Each wheel of a 1.2 t skid-steered vehicle turns on a stub axle driven by a chain sprocket at its inner end. Take positions from the hull's outer face, outward positive. Two taper roller bearings with 45 mm bores have the backs of their 19 mm cones at -95 and +5, and the outer one must come off by hand for shimming. A seal with a 60 mm lip runs at -107.5 to -99.5. The sprocket's hub is 70 mm long and starts at -113 going inward; the wheel's hub lies from 7 to 75, and a ring pressed on its neck reaches in to the outer cone's back at +5. A spacer with shims stands between the two cones. The tyre's middle is at 160 and its radius is 375. At worst one wheel bears its whole side: 6 kN upward, 2.5 kN sideways and 4.2 kN forward at the ground, 1,580 N m of torque, and 14 kN of chain pull at -171. We need 1,200 a year.

The torque decides how the hubs are held. On a 40 mm shaft, 1,580 N m is 79 kN at the surface, and a key 60 mm long bearing 3.3 mm deep would see 400 MPa. So both ends get involute splines, 30 teeth of module 1.25, cut by a gear hob. A ground 41 mm pilot beside each keeps the hub true.

The hob runs out in 34 mm necks, which are the weakest sections. Torsion there is 205 MPa. At the outer one the wheel's moments, 6 kN x 0.142 m + 2.5 kN x 0.375 m = 1.79 kN m upright and 4.2 kN x 0.142 m = 0.6 kN m level, add 490 MPa if the shaft takes them all; the chain bends the inner one a third as much. Together that is about 600 MPa, so the bar is quenched and tempered 42CrMo4, with at least 650 MPa yield. Fatigue is still to be tested.

A 60 mm collar, induction hardened, is both seal track and stop for bearing and sprocket. The inner bearing seat is a press fit and the outer a slip fit. An M24 x 1.5 thread outside draws the stack tight; an M12 hole inside holds the sprocket.

CAD program (FreeCAD, mm):

```python
"""Axle. The sprocket's spline and pilot, seal collar, bearing seats, the hub's pilot and spline, and the M24 x 1.5 thread."""

import math
import FreeCAD as App
import Part
from FreeCAD import Vector

BEARING_BORE = 45
CONE_W = 19
CONE_FIT = 0.02
CONE_SLIP = 0.015
CONE_IN, CONE_OUT = -95, 5  # backs of the two cones
SEAL_D = 60
SPLINE_D = 40
SPLINE_PLAY = 0.06
AXLE_FORM = (1.25, 30, 25)
SPLINE_ROOT = SPLINE_D - 4.5 * AXLE_FORM[0]
SEAT_D, SEAT_FIT, SEAT_L, HUB_L = 41, 0.03, 11, 70  # the pilot beside each spline
NECK_D, NECK_L, NECK_R = 34, 18, 3  # the hob runs out in it
COLLAR_Z, COLLAR_R = -113, 0.8
AXLE_THREAD = 24
AXLE_TIP = 106
PULLER_HOLE = (12, 8)
END_SCREW_DEPTH = 28
Z = Vector(0, 0, 1)


def turned(*profile):
    """The half section (diameter, z) of a piece, revolved about z."""
    points = [Vector(d / 2, 0, z) for d, z in profile]
    return Part.Face(Part.makePolygon(points + points[:1])).revolve(Vector(), Z, 360)


CONE_SEAT = BEARING_BORE + CONE_FIT
SLIP_SEAT = BEARING_BORE - CONE_SLIP
AXLE_TOOTH = math.pi * AXLE_FORM[0] / 2
SHAFT_SPLINE = (AXLE_FORM, AXLE_TOOTH - SPLINE_PLAY, SPLINE_ROOT, SPLINE_D + 0.4)


def spline_teeth(form, thick, root, tip):
    """For each tooth, three points up one flank and three down the other; a gap lies on +x."""
    module, teeth, angle = form

    def involute(d):
        a = math.acos(module * teeth * math.cos(math.radians(angle)) / d)
        return math.tan(a) - a

    flank = [(d / 2, math.degrees(thick / module / teeth + involute(module * teeth) - involute(d))) for d in (root, (root + tip) / 2, tip)]
    return [[App.Rotation(Z, 360 * (k + 0.5) / teeth + way * half).multVec(Vector(r, 0, 0)) for way in (-1, 1) for r, half in flank[::-way]] for k in range(teeth)]


def round_arc(start, end, radius):
    """The short arc about the origin."""
    middle = (start + end).normalize() * radius
    return Part.Arc(start, middle, end).toShape()


def spline(form, thick, root, tip):
    teeth = spline_teeth(form, thick, root, tip)
    edges = []
    for tooth, following in zip(teeth, teeth[1:] + teeth[:1]):
        edges.append(Part.Arc(*tooth[:3]).toShape())
        edges.append(round_arc(tooth[2], tooth[3], tip / 2))
        edges.append(Part.Arc(*tooth[3:]).toShape())
        edges.append(round_arc(tooth[5], following[0], root / 2))
    return Part.Face(Part.Wire(edges))


def spline_gaps(start, end, *sizes):
    """What the hob takes from a shaft."""
    teeth = spline(*sizes).extrude(Vector(0, 0, end - start))
    gaps = Part.makeCylinder(SPLINE_D / 2 + 0.4, end - start).cut(teeth)
    return gaps.translated(Vector(0, 0, start))


def neck(z):
    """The round-ended groove about z."""
    x, half = NECK_D / 2 + NECK_R, NECK_L / 2 - NECK_R
    a, b = Vector(x - NECK_R, 0, z - half), Vector(x + NECK_R, 0, z - half)
    c, d = Vector(x + NECK_R, 0, z + half), Vector(x - NECK_R, 0, z + half)
    slot = Part.Wire([
        Part.Arc(a, Vector(x, 0, z - NECK_L / 2), b).toShape(),
        Part.LineSegment(b, c).toShape(),
        Part.Arc(c, Vector(x, 0, z + NECK_L / 2), d).toShape(),
        Part.LineSegment(d, a).toShape(),
    ])
    return Part.Face(slot).revolve(Vector(), Z, 360)


SEAT = SEAT_D - SEAT_FIT
AXLE_END, HUB_START, HUB_END = COLLAR_Z - HUB_L + 2, CONE_OUT + 2, CONE_OUT + HUB_L
AXLE_NECKS = (COLLAR_Z - SEAT_L - NECK_L / 2, HUB_START + SEAT_L + NECK_L / 2)
AXLE_SPLINES = [(AXLE_END, AXLE_NECKS[0] - NECK_L / 2 + NECK_R), (AXLE_NECKS[1] + NECK_L / 2 - NECK_R, HUB_END - 2)]
PRESS_TO = CONE_IN + CONE_W
AXLE_OUTER = [(AXLE_THREAD - 3, AXLE_TIP), (AXLE_THREAD, AXLE_TIP - 1.5), (AXLE_THREAD, HUB_END - 2), (SPLINE_D - 3, HUB_END - 2), (SPLINE_D, HUB_END - 3.5),
              (SPLINE_D, AXLE_NECKS[1] + 1), (SEAT, AXLE_NECKS[1]), (SEAT, CONE_OUT + 1), (BEARING_BORE - 1.5, CONE_OUT - 0.75), (SLIP_SEAT, CONE_OUT - 2),
              (SLIP_SEAT, PRESS_TO + 1), (CONE_SEAT, PRESS_TO), (CONE_SEAT, CONE_IN), (SEAL_D - 3, CONE_IN), (SEAL_D, CONE_IN - 4)]
AXLE_INNER = [(SPLINE_D - 3, AXLE_END), (SPLINE_D, AXLE_END + 1.5), (SPLINE_D, AXLE_NECKS[0] - 1), (SEAT, AXLE_NECKS[0]), (SEAT, COLLAR_Z),
              (SEAL_D - 3, COLLAR_Z), (SEAL_D, COLLAR_Z + 4)]

axle = turned((0, AXLE_TIP), *AXLE_OUTER, *AXLE_INNER[::-1], (0, AXLE_END))
corners = [(SEAT, COLLAR_Z), (CONE_SEAT, CONE_IN), (AXLE_THREAD, HUB_END - 2)]
circles = [e for e in axle.Edges if isinstance(e.Curve, Part.Circle)]
axle = axle.makeFillet(COLLAR_R, [e for e in circles if any(
    abs(e.Curve.Radius - d / 2) < 0.001 and abs(e.Curve.Center.z - z) < 0.001 for d, z in corners)])
for z in AXLE_NECKS:
    axle = axle.cut(neck(z))
for start, end in AXLE_SPLINES:
    axle = axle.cut(spline_gaps(start, end, *SHAFT_SPLINE))
axle = axle.cut(Part.makeCylinder(12 / 2, END_SCREW_DEPTH, Vector(0, 0, AXLE_END)))
axle = axle.cut(Part.makeCylinder(PULLER_HOLE[0] / 2, PULLER_HOLE[1], Vector(0, 0, AXLE_TIP - PULLER_HOLE[1])))

result = axle
Part.show(result)
```
